- Hangs a powered suit's upper arm from the drive that swings the arm forward and back.
- Datum: the point where the arm's upright swivel axis meets the top of the swivel; x outward, y back, z up.
- Drive: flat output face at x 40, axis at z 60, 14 mm spigot, six M5 threads on a 27 mm circle. Low screw heads are wanted on the outside. The drive's body and its fixed ring lie inward of x 39, above the swivel, and reach 42.5 mm from the drive's axis where this part swings past.
- Swivel: a barrel 34 mm high turns below the datum on two flanged bushes of 20 mm bore, 36 mm over the flanges. A cap with an M8 screw holds it on.
- Two 4 mm pins, 16 mm in front of and behind the swivel axis, point down into the barrel's tracks.
- Two fixed 6 mm pins end the swing: at y 34.4, z 46.4 (30° back) and y −7.4, z 96.2 (130° forward).
- Bending at the swivel: 90 Nm.
- 6 a year.

The two axes cross at right angles, and the drive's face stands 40 mm outside the swivel, so I mill an L from one block of quenched and tempered 42CrMo4, with the swivel's journal standing out under its foot. Making journal and foot one piece keeps the bending out of the swivel's screw. It does reach the six M5 screws at the drive, with at most 2.2 kN on each, which they hold. At 20 mm diameter, 90 Nm gives 115 MPa at the root, which has a 1 mm radius. The M8 screw only keeps the barrel on.

The upright plate is 8 mm thick and 40 mm wide: 211 MPa under the same moment, against a yield of about 650 in a block this thick. That width also sets the ends of the swing, because the plate's straight flanks land on the two fixed pins. The foot is 16 mm thick, so the stop-pin holes can be blind, 10 mm deep.

The inside corner between plate and foot has a 2 mm radius, because it lies just where the plate carries its 211 MPa. In a sharp corner, with the 0.2 mm or so that a cutter leaves there, the stress would peak at about three times that, which is the yield. The radius brings the peak down to about 300 MPa, and still clears the drive's ring by 0.9 mm.

Six countersunk holes keep the screw heads flush on the outside. The journal is 36.2 mm long, which leaves the barrel 0.2 mm of float.

The part in build123d (millimetres):

```python
"""Shoulder hanger. From the flexion drive's output to the arm's swivel"""

import math
from collections import namedtuple
from build123d import *

SHOULDER_Y = 30
SHOULDER_Z = 1380
SWIVEL_X = 260
X = Vector(1, 0, 0)
Z = Vector(0, 0, 1)
PLATE, GAP = 8, 1  # link plate, and the bush flange between two links
CLEAR = {2.5: 2.9, 3: 3.4, 4: 4.5, 5: 5.5, 6: 6.6, 8: 9, 10: 11, 12: 13}
FLOAT = 0.2
JOURNAL, JOURNAL_ROOT, JOURNAL_LEAD, SWIVEL_STOP_PIN, SWIVEL_STOP_R, BARREL_R, BARREL = 20, 1, 0.4, 4, 16, 20, 34
JOURNAL_LONG = BARREL + 2 * GAP + FLOAT
SWIVEL_SCREW = 8
PRESS = 0.02  # on the diameter of a dowel, and on the radius of a bush
SWIVEL_STOP_HOLE = SWIVEL_STOP_PIN - PRESS
ARC_X = 291
HANGER_Z, HANGER_FOOT, HANGER_ROOT = 1320, 16, 2  # underside of the shoulder hanger, its foot's thickness, and the radius between foot and plate
Size = namedtuple("Size", "name flange pilot pcd bolt out out_pcd out_bolt out_count ring_r hub_r spline_r rear_pilot longer torque")
SMALL = Size("17", 79, 63, 71, 4, 45, 27, 5, 6, 41, 22, 21.6, 48, 2, 0.38)  # motor 50 x 10
SPIGOT = 14
SUBTRACT = Mode.SUBTRACT


def frame(origin, z=Z, x=None):
    """A place: its origin, and where its z and x point."""
    return Plane(origin=origin, z_dir=z, x_dir=x).location


def polar(r, angle, centre=(0, 0)):
    return centre[0] + r * math.cos(math.radians(angle)), centre[1] + r * math.sin(math.radians(angle))


def ring_of(pcd, count, start=0, centre=(0, 0)):
    return [polar(pcd / 2, start + 360 * k / count, centre) for k in range(count)]


def both(points):
    """A half outline, and its mirror image about u = 0."""
    return [*points, *[(-p[0], *p[1:]) for p in reversed(points) if p[0]]]


def outline(points):
    """A sketch through corners (u, v) or (u, v, corner radius)."""
    with BuildSketch() as sketch:
        corners = [p[:2] for p in points]
        turning = sum(a[0] * b[1] - a[1] * b[0] for a, b in zip(corners, corners[1:] + corners[:1]))
        Polygon(*(corners if turning > 0 else corners[::-1]), align=None)
        for u, v, radius in (p for p in points if len(p) == 3):
            fillet(sketch.vertices().sort_by_distance((u, v, 0))[0], radius)
    return sketch.sketch


def prism(shape, axis, low=-400, high=400):
    """An outline or sketch drawn out along "x" (it lies in y, z), "y" (in x, z) or "z" (in x, y)."""
    sketch = outline(shape) if isinstance(shape, list) else shape
    plane = {"x": Plane.YZ.offset(low), "y": Plane.XZ.offset(-high), "z": Plane.XY.offset(low)}[axis]
    with BuildPart() as part:
        extrude(plane * sketch, high - low, dir=plane.z_dir)
    return part.part


def turned(points):
    """A profile of (radius, z) revolved about z."""
    profile = Plane.XZ * outline(points)
    with BuildPart() as part:
        revolve(profile, Axis.Z)
    return part.part


def peg(place, d, low, high):
    """A cylinder along the z of a place."""
    return place * Solid.make_cylinder(d / 2, high - low, Plane.XY.offset(low))


def about(origin, shape):
    """The piece, built about that place as its own origin."""
    with BuildPart() as part:
        add(origin.inverse() * shape)
    return part.part


def discs(d, *centres):
    with BuildSketch() as sketch:
        with Locations(*(centres or [(0, 0)])):
            Circle(d / 2)
    return sketch.sketch


def countersunk(d, deep=PLATE):
    """A hole for an ISO 10642 screw, down from z = 0."""
    top = 1.12 * d
    return turned([(0, 0), (top, 0), (CLEAR[d] / 2, CLEAR[d] / 2 - top), (CLEAR[d] / 2, -deep - 1), (0, -deep - 1)])


def output_bolts(size):
    return ring_of(size.out_pcd, size.out_count)


def output_holes(size, face):
    """Spigot bore and screw holes of a link on a drive's output; face is the side away from the drive."""
    hole = countersunk(size.out_bolt) if size is SMALL else peg(Pos(), CLEAR[size.out_bolt], -PLATE - 1, 0)
    return [peg(face, SPIGOT, -PLATE - 1, 0), *[face * Pos(p) * hole for p in output_bolts(size)]]


ARM_SWIVEL = Pos(SWIVEL_X, SHOULDER_Y, HANGER_Z)


def journal():
    """A swivel's journal, down from the face that the barrel turns on, with the tapped hole for its cap."""
    r, tip, hole = JOURNAL / 2, -JOURNAL_LONG, SWIVEL_SCREW / 2
    return turned([(0, 1), (r + 2, 1), (r + 2, 0), (r, 0, JOURNAL_ROOT), (r, tip + JOURNAL_LEAD), (r - JOURNAL_LEAD, tip),
                   (hole, tip), (hole, tip + 17), (0, tip + 17)])


def swivel_stops(place):
    return [place * Pos(p) * Rot(180, 0, 0) for p in ring_of(2 * SWIVEL_STOP_R, 2, 90)]


def swivel_stop_holes(place):
    return [peg(stop, SWIVEL_STOP_HOLE, -10, 0) for stop in swivel_stops(place)]


def hanger_side():
    drop = SHOULDER_Z - HANGER_Z
    with BuildSketch() as sketch:
        add(discs(2 * SMALL.hub_r, (0, drop)))
        Rectangle(2 * BARREL_R, drop, align=(Align.CENTER, Align.MIN))
        fillet(vertices().filter_by_position(Axis.Y, 1, drop - 1), 12)
    return sketch.sketch


face = ARC_X + PLATE + GAP
foot = [(SHOULDER_Y + y, z) for y, z in both([(BARREL_R, HANGER_Z), (BARREL_R, HANGER_Z + HANGER_FOOT)])]
with BuildPart() as part:
    with BuildSketch(Plane.YZ.offset(face)), Locations((SHOULDER_Y, HANGER_Z)):
        add(hanger_side())
    extrude(amount=PLATE)
    add([prism(foot, "x", SWIVEL_X - 16, face), ARM_SWIVEL * journal()])
    fillet(part.edges().sort_by_distance((face, SHOULDER_Y, HANGER_Z + HANGER_FOOT))[0], HANGER_ROOT)  # the inside corner, under the drive's ring
    add(output_holes(SMALL, frame((face + PLATE, SHOULDER_Y, SHOULDER_Z), X, Z)), mode=SUBTRACT)
    add(swivel_stop_holes(ARM_SWIVEL), mode=SUBTRACT)

result = about(ARM_SWIVEL, part.part)
```
